This belly hatch closes an opening 100 mm across and 120 mm along, with 8 mm corners, and carries a satellite receiver of 50 × 50 × 15 mm and 40 g, a parachute trigger of 48 × 26 × 16 mm and 38 g, and an M6 toggle switch worked from outside. From the opening's centre, x inboard and y forward, the receiver is centred at (0, 18), the trigger at (-12, -28), both level with their undersides 20 mm below the chord plane, and the switch at (30, -35); four M3 screws are at x = ±42, y = ±52, with their inserts in 10.8 mm pockets whose seats lie 4 mm above the skin's inner face, a 3 mm lip runs round inside the opening, 0.15 mm above that face, and the 1.4 mm skin's inner face slopes, halfway along, from 53 mm below the chord plane at the inboard edge to 42 at the outboard one. Landing inverted at 50 g pulls each unit off the hatch with about 20 N; we build 40 a year, for -20 to +55 °C.

The belly slopes about 6° here, yet both units must lie level, so the hatch needs seats of varying height on a curved panel. Sintered PA12 gives that without a mould, and it doesn't screen the receiver's aerial.

The panel has 0.5 mm clearance all round. Its rim is 1.4 mm thick, flush with the skin and 0.15 mm short of the lip, since the screws' bosses meet their seats first; inside the lip it thickens to 2.8 mm.

Each unit sits on a hollow rectangular ring with 2.5 mm walls, a little smaller than the unit, and is held by adhesive tape. The trigger's ring has the smaller area, about 270 mm², so 20 N makes only 0.07 MPa.

The switch has a level pad, 3 mm thick, with a 6.3 mm hole and a 19 mm recess for the switch's body. The four screw heads are sunk into 10 mm bosses, out of the airstream.

CAD program (CadQuery, mm):

```python
"""Receiver hatch. Carries the satellite receiver, far from the power leads, and the parachute's trigger, each on a level ring, and the trigger's arming switch.

Drawn in the aircraft's coordinates: x to the right, which is inboard here, y forward and z up from the chord plane. The opening's centre is at x = -246, y = -360.
"""

import math
import cadquery as cq

UP = (0, 0, 1)
DOWN = (0, 0, -1)
TOP, BELLY = 1, -1
ROWS = [(0, 3, -747, 56, 66), (160, -10, -727, 52, 59), (316, -47, -668, 42, 42), (440, -87, -611, 34, 31), (560, -131, -556, 28, 23),
        (680, -179, -522, 23, 17.5), (780, -221, -514, 20, 14.5), (900, -272, -528, 17.5, 12), (1030, -328, -557, 16, 10.7),
        (1170, -388, -602, 15, 10), (1750, -638, -830, 13.5, 9)]
HALF_SPAN, ROOT = ROWS[-1][0], ROWS[2][0]
REFLEX = 0.05  # the mean line dips behind mid-chord and rises again
WASHOUT = 7  # drop of the tip's leading edge, 2 degrees
SKIN = 1.4
SEAM = 0.12  # glue line between upper and lower skin
RECEIVER_BAY = (-296, -196, -420, -300)
HATCH_R = 8
HATCH_GAP = 0.5
HATCH_T = 2.8
LIP = 3
SCREW_INSET = 8
SEAT_RISE = 4
RECEIVER, RECEIVER_AT = (50, 50, 15), (-246, -342, -20)
TRIGGER, TRIGGER_AT, ARMING_SWITCH_AT = (48, 26, 16), (-258, -388, -20), (-216, -395)


def slopes(column):
    """Slopes of a cubic spline through one column of ROWS: level at the centreline, and straight along the outer panel."""
    x, v = [r[0] for r in ROWS], [r[column] for r in ROWS]
    steps = [b - a for a, b in zip(x, x[1:])]
    rates = [(b - a) / h for a, b, h in zip(v, v[1:], steps)]
    out = [0, *rates[1:], rates[-1]]
    for _ in range(40):
        for k in range(1, len(ROWS) - 2):
            share = steps[k] / (steps[k - 1] + steps[k])
            out[k] = (share * (3 * rates[k - 1] - out[k - 1]) + (1 - share) * (3 * rates[k] - out[k + 1])) / 2
    return out


SLOPES = {c: slopes(c) for c in range(1, 5)}


def row(x):
    """Leading edge, trailing edge, height and depth at x."""
    k = max(i for i, r in enumerate(ROWS[:-1]) if r[0] <= abs(x))
    a, b = ROWS[k], ROWS[k + 1]
    h = b[0] - a[0]
    t = (abs(x) - a[0]) / h
    return [(1 + 2 * t) * (1 - t) ** 2 * a[c] + t * (1 - t) ** 2 * h * SLOPES[c][k] + t * t * (3 - 2 * t) * b[c] + t * t * (t - 1) * h * SLOPES[c][k + 1] for c in range(1, 5)]


def aerofoil(x, w, side):
    """y and z of the skin's inner face at x; w is the root of the share of the chord."""
    front, back, height, depth = row(x)
    chord, u = front - SKIN - back, w * w
    full = 2.969 * w - 1.26 * u - 3.516 * u ** 2 + 2.843 * u ** 3 - 1.036 * u ** 4
    drop = WASHOUT * (max(abs(x) - ROOT, 0) / (HALF_SPAN - ROOT)) * (1 - u)
    return back + chord * (1 - u), side * (((height if side == TOP else depth) - SKIN) * full + SEAM / 2) - REFLEX * chord * u * u * (1 - u) - drop


def level(x, y, side, out=0):
    """Height at x, y of the surface that lies so far outside the skin's inner face."""
    front, back = row(x)[:2]
    w = math.sqrt(max(front - SKIN - y, 1e-4) / (front - SKIN - back))
    a, b = aerofoil(x, w - 1e-5, side), aerofoil(x, w + 1e-5, side)
    return aerofoil(x, w, side)[1] + side * out * math.hypot(1, (b[1] - a[1]) / (b[0] - a[0]))


def spread(a, b, count):
    return [a + (b - a) * k / count for k in range(count + 1)]


def between(a, b):
    """Two curves with their ends joined."""
    return cq.Wire.assembleEdges([
        a,
        cq.Edge.makeLine(a.endPoint(), b.endPoint()),
        b,
        cq.Edge.makeLine(b.startPoint(), a.startPoint()),
    ])


def layer(box, side, inner):
    """Over the box (left, right, rear, front): all beyond a surface along the skin."""
    def curve(x, shift=0):
        points = [cq.Vector(x, y, level(x, y, side, inner) + shift) for y in spread(box[2], box[3], 10)]
        return cq.Edge.makeSpline(points, parameters=list(range(11)))
    return cq.Solid.makeLoft([between(curve(x), curve(x, 60 * side)) for x in spread(box[0], box[1], 6)])


def grown(box, by):
    return (box[0] - by, box[1] + by, box[2] - by, box[3] + by)


def rod(at, way, d, length):
    """A cylinder from a point along a direction."""
    return cq.Solid.makeCylinder(d / 2, length, cq.Vector(at), cq.Vector(way))


def column(box, radius):
    """An upright prism through the whole depth of the aircraft, with round corners."""
    left, right, rear, front = box
    return (
        cq.Workplane("XY", origin=((left + right) / 2, (rear + front) / 2, 0))
        .box(right - left, front - rear, 180)
        .edges("|Z").fillet(radius)
    )


def hatch_screws(bay):
    inner = grown(bay, -SCREW_INSET)
    return [cq.Vector(x, y, round(level(x, y, BELLY) + SEAT_RISE, 1)) for x in inner[:2] for y in inner[2:]]


def hatch_blank(bay, screws, box):
    """The hatch's inner side; it still runs on downward."""
    blank = column(grown(bay, -HATCH_GAP), HATCH_R - HATCH_GAP).intersect(cq.Workplane(obj=layer(box, BELLY, 0)))
    pad = column(grown(bay, -LIP - 2.5), HATCH_R - LIP)
    for p in screws:
        pad = pad.cut(rod(p - cq.Vector(0, 0, 90), UP, 16.5, 200))
    pad = pad.intersect(cq.Workplane(obj=layer(box, BELLY, SKIN - HATCH_T)))
    blank = blank.union(pad)
    for p in screws:
        blank = blank.union(cq.Workplane(obj=rod(p, DOWN, 10, 20)))
    return blank


def ring(size, seat):
    """A level ring under a part; it still runs on downward."""
    outer = cq.Workplane("XY", origin=seat).rect(size[0] - 4, size[1] - 4).extrude(-45).edges("|Z").fillet(10)
    inner = cq.Workplane("XY", origin=seat).rect(size[0] - 9, size[1] - 9).extrude(-45).edges("|Z").fillet(7.5)
    return outer.cut(inner)


def hatch_face(body, screws, box):
    """Its outer face, flush with the body's skin, and the screws' seats."""
    body = body.cut(cq.Workplane(obj=layer(box, BELLY, SKIN)))
    for p in screws:
        body = body.cut(rod(p, DOWN, 3.8, 20))
        body = body.cut(rod(p - cq.Vector(0, 0, 2), DOWN, 6.6, 20))
    return body


def panel_seat(at):
    """The outer face of a level pad, 3 thick, for a part with a panel nut."""
    return cq.Vector(*at, round(level(*at, BELLY, SKIN) - 2.5, 1))


def panel_pad(body, at, d):
    p = panel_seat(at)
    return (
        body.union(cq.Workplane(obj=rod(p, UP, d + 17, 7)))
        .cut(rod(p + cq.Vector(0, 0, 3), UP, d + 13, 20))  # room for the switch's body; its nut is outside
        .cut(rod(p, UP, d + 0.3, 3))
    )


screws, box = hatch_screws(RECEIVER_BAY), grown(RECEIVER_BAY, 2)
hatch = hatch_blank(RECEIVER_BAY, screws, box)
for size, seat in ((RECEIVER, RECEIVER_AT), (TRIGGER, TRIGGER_AT)):
    hatch = hatch.union(ring(size, seat))
hatch = hatch_face(hatch, screws, box)
hatch = panel_pad(hatch, ARMING_SWITCH_AT, 6)

result = hatch
```
